- Closes the front of a 140 mm wide four-pole switch. IP20, indoors, 50,000 a year.
- Datum: middle of the mounting face; x right, v up, d forward.
- Housing: side walls end at d 76 (d 70 from v 2 to 31). Inside them a rim, out to x ±67.6, reaches d 80; it is cut down to d 76 around the screws. 2.4 mm screw pilots at x ±66, v -27.5. Pockets 6.6 mm wide at x 0 and ±62.5, up to v 68.4, floor d 78.3.
- Upper terminal cover, fitted later: from v 64.9, inner face d 80.3.
- Board plate: rear face d 83; opening x ±70, v -66 to 28.
- Handle: 16 mm wide, 14° up to 17.5° down; skirt 22 mm wide, 40 mm radius, about x 17.5, v -4, d 50.5. The steel yoke under the skirt turns with it: 44.8 mm wide, with shoulders rounded to a 4 mm radius, up to 38.7 mm from the same axis.
- Test button: 4.4 mm diameter, x 35.3, v -19.5, travel 3.3 mm.
- Blank panel: x ±65.7, v -64.2 to -32.2, rear face d 85.8. Hooks at x ±65, v -37 and -59, catch at d 80.3.

The cover must fill the board's opening, let the handle and button work, and keep fingers out. So many openings and catches at 50,000 a year call for injection moulding. I use V0 polycarbonate, with main walls of about 2 mm.

The raised front is 137 x 90.8 mm, which leaves at least 1.5 mm all round in the opening. The rest stays at d 82.5, just behind the board's plate.

The handle's skirt reaches d 90.5, so a surround rises to d 94 over it. The window is 17 mm wide: the handle has about 0.5 mm each side, and the skirt overlaps the edges by 2.5 mm. A collar behind the window follows the skirt at 0.6 mm.

Two screws hold the cover at its sides. Three lugs reach 3.5 mm past the upper edge, where the terminal cover traps them.

The blank panel's recess has a 1.4 mm floor with four openings, each beside a catch.

CAD program (CadQuery, mm):

```python
"""Front cover."""

from math import radians, tan
import cadquery as cq

WIDTH = 140
HEIGHT = 160
DEPTH = 82.5
HALF = WIDTH / 2
END = HEIGHT / 2
PITCH, DRAFT = 35, 0.6
POLES = [(k - 1.5) * PITCH for k in range(4)]
LAP = 67.6
SIDE_FRONT = 76
COVER_END, COVER_INSIDE, RAISED, RAISED_HALF, RAISED_TOP, EDGE_R = 64.4, 80.3, 89, 68.5, 26.5, 0.8
COVER_TAB = [(-2.5, SIDE_FRONT), (2, 70), (31, 70), (35, SIDE_FRONT)]
COVER_SCREWS, COVER_SEAT = [(-66, -27.5), (66, -27.5)], 80.5
MECH = POLES[2]
SURROUND, SURROUND_FACE = (MECH - 22.5, MECH + 22.5, -24.5, 17.5), 94
WINDOW, SILL, SILL_FACE = (MECH - 8.5, MECH + 8.5, -22.2, 12.5), -19.8, 89.2
LABEL = (47, 61.5, -19, 11.5)
DOT, DOT_PITCH, DOT_DEPTH = 0.8, 1.6, 0.3
BUTTON, BUTTON_D, BUTTON_BACK, BUTTON_CATCH, BUTTON_LEG = (35.3, -19.5), 4.4, 92.6, 86.6, 1.4
PANEL_HALF = 65.7
PANEL_V = (-64.2, -32.2)
PANEL_FLOOR = 84.4
PANEL_BACK = 85.8
HOOK_X = 65
HOOKS = (-37, -59)
COVER_LUGS, LUG_HALF, LUG_BACK = [-62.5, 0, 62.5], 3, 78.5  # the front cover's upper edge hooks under the terminal cover
YOKE_PIVOT = (-4, 50.5)
SCREW_HOLE = 3.3
BUTTON_TRAVEL = 3.3
SKIRT_R = 40


def block(x0, x1, y0, y1, z0, z1, r=0, angle=DRAFT):
    """A moulded block that has these sizes at z0 and tapers toward z1."""
    outline = cq.Sketch().rect(x1 - x0, y1 - y0)
    if r:
        outline = outline.vertices().fillet(r)
    plane = cq.Plane(
        origin=((x0 + x1) / 2, (y0 + y1) / 2, z0),
        xDir=(1, 0, 0),
        normal=(0, 0, 1 if z1 > z0 else -1),
    )
    return cq.Workplane(plane).placeSketch(outline).extrude(abs(z1 - z0), taper=angle)


def peg(d, z0, z1):
    return cq.Workplane("XY", origin=(0, 0, z0)).circle(d / 2).extrude(z1 - z0)


def across(corners, x0, x1):
    """An outline in y and z, drawn out along x."""
    return cq.Workplane("YZ", origin=(x0, 0, 0)).polyline(corners).close().extrude(x1 - x0)


def core_pin(d, z0, z1):
    """A deep moulded hole that narrows from z0 to d at z1."""
    profile = [(0, z0), (d / 2 + abs(z1 - z0) * tan(radians(DRAFT)), z0), (d / 2, z1), (0, z1)]
    return cq.Workplane("XZ").polyline(profile).close().revolve(360, (0, 0, 0), (0, 1, 0))


def copies(part, places):
    """The part, repeated at these points or locations."""
    shape = part.val()
    return cq.Workplane("XY").pushPoints(places).eachpoint(lambda loc: shape.moved(loc))


def turned(x, y, angle):
    return cq.Location((x, y, 0), (0, 0, 1), angle)


def cover_lugs():
    lug = block(-LUG_HALF, LUG_HALF, COVER_END - 2, COVER_END + 3.5, COVER_INSIDE, LUG_BACK)
    return copies(lug, [(x, 0) for x in COVER_LUGS])


def cover_room():
    """The inside of the front cover, with its openings."""
    x0, x1, v0, v1 = SURROUND
    roof = SURROUND_FACE - 2

    # the window's walls follow the toggle's skirt
    skirt = (
        cq.Workplane("YZ", origin=(MECH, YOKE_PIVOT[0], YOKE_PIVOT[1]))
        .circle(SKIRT_R + 0.6)
        .extrude(15, both=True)
    )
    collar = block(WINDOW[0] - 1.8, WINDOW[1] + 1.8, v0 + 1, v1 - 1, roof, RAISED - 2).cut(skirt)

    room = (
        block(-LAP - 0.45, LAP + 0.45, -END - 20, END + 20, SIDE_FRONT, COVER_INSIDE, angle=3)
        .union(block(2 - RAISED_HALF, RAISED_HALF - 2, 2 - COVER_END, RAISED_TOP - 2, COVER_INSIDE, RAISED - 2, 1))
        .cut(block(-HALF, HALF, -END, PANEL_V[1] + 2, RAISED - 2, PANEL_FLOOR))
        .union(block(x0 + 1.5, x1 - 1.5, v0 + 2, v1 - 2, RAISED - 2, roof))
        .union(block(x0, x1, BUTTON[1], v1 - 4, RAISED - 2, RAISED, angle=39))  # room for the yoke's shoulders
        .cut(collar)
        .union(block(*WINDOW[:2], SILL, WINDOW[3], RAISED - 3, SILL_FACE))
    )
    for low, high in ((WINDOW[2] - 0.9, WINDOW[2] + 0.3), (WINDOW[3] - 1, WINDOW[3] + 2.2)):  # slots for a padlock clip
        room = room.union(block(MECH - 6, MECH + 6, low, high, RAISED - 3, roof - 0.5))

    # the button's well, and the guide behind which it snaps
    guide = block(-1.72, 1.52, -BUTTON_LEG - 0.15, 0.15, BUTTON_CATCH, BUTTON_BACK - BUTTON_TRAVEL)
    room = (
        room.cut(copies(block(-3.8, 4, -4, 3.8, roof, RAISED - 0.9), [BUTTON]))
        .cut(copies(block(-3.2, 3.4, -3.5, 0, roof, BUTTON_CATCH), [BUTTON]))
        .union(copies(guide, [BUTTON]))
    )

    room = (
        room.cut(cover_lugs())
        .cut(copies(block(-4.7, 4.7, -4.7, 4.7, RAISED - 2, SIDE_FRONT, 3), COVER_SCREWS))
        .union(copies(peg(SCREW_HOLE, SIDE_FRONT, COVER_SEAT), COVER_SCREWS))
    )

    # catches for the blank panel
    catches = [turned(s * HOOK_X, v, 90 - 90 * s) for s in (-1, 1) for v in HOOKS]
    return room.cut(copies(block(0.05, 2, -3, 3, PANEL_FLOOR, COVER_INSIDE), catches)).union(
        copies(block(-1.8, 0.05, -2.3, 2.3, PANEL_FLOOR, PANEL_BACK), catches)
    )


def dots():
    """The middles of the pits in the raised front."""
    plain = [SURROUND, LABEL, *[(x - 3.1, x + 3.1, v - 3.1, v + 3.1) for x, v in COVER_SCREWS]]
    grid = [((i - 40.5) * DOT_PITCH, RAISED_TOP - 2.3 - k * DOT_PITCH) for i in range(82) for k in range(35)]
    return [(x, v) for x, v in grid if not any(x0 - DOT < x < x1 + DOT and v0 - DOT < v < v1 + DOT for x0, x1, v0, v1 in plain)]


tab = block(LAP + 0.45, HALF, -END, END, SIDE_FRONT, 69).intersect(across(COVER_TAB, 0, WIDTH))
# break-outs for accessory leads
tab = tab.cut(copies(block(-3, 1, -0.5, 0.5, 70, 73), [(HALF, v) for v in (7, 15.5, 24)]))

cover = (
    block(-HALF, HALF, -COVER_END, COVER_END, SIDE_FRONT, DEPTH)
    .union(tab)
    .union(tab.mirror("YZ"))
    .faces(">Z")
    .edges("<X or >X")
    .fillet(EDGE_R)
)
cover = (
    cover.union(block(-RAISED_HALF, RAISED_HALF, 0.1 - COVER_END, RAISED_TOP, DEPTH, RAISED, 1.5))
    .faces(">Z")
    .edges()
    .fillet(EDGE_R)
)
cover = (
    cover.union(block(*SURROUND, RAISED, SURROUND_FACE, 1))
    .union(cover_lugs())
    .cut(cover_room())
    .cut(block(*WINDOW, SURROUND_FACE, SILL_FACE))
    .cut(copies(core_pin(BUTTON_D + 0.3, SURROUND_FACE, BUTTON_BACK - BUTTON_TRAVEL), [BUTTON]))
    .cut(block(-PANEL_HALF - 0.2, PANEL_HALF + 0.2, -END, PANEL_V[1] + 0.2, RAISED, PANEL_BACK))
)
screw_places = [turned(x, v, 180 if x < 0 else 0) for x, v in COVER_SCREWS]
cover = cover.cut(copies(block(-3.1, 10, -3.1, 3.1, RAISED, COVER_SEAT, 3), screw_places))

# ticks for on, tripped and off
ticks = [(MECH + s * 15.5, v, SURROUND_FACE) for s, v in ((-1, 6), (-1, 0), (-1, -16), (1, 1.5), (1, -15))]
cover = cover.cut(copies(cq.Workplane("XY").box(12, 0.6, 0.4), ticks))

pit = cq.Workplane("XY").box(DOT, DOT, 2 * DOT_DEPTH)
cover = cover.cut(copies(pit, [(x, v, RAISED) for x, v in dots()]))

result = cover
```
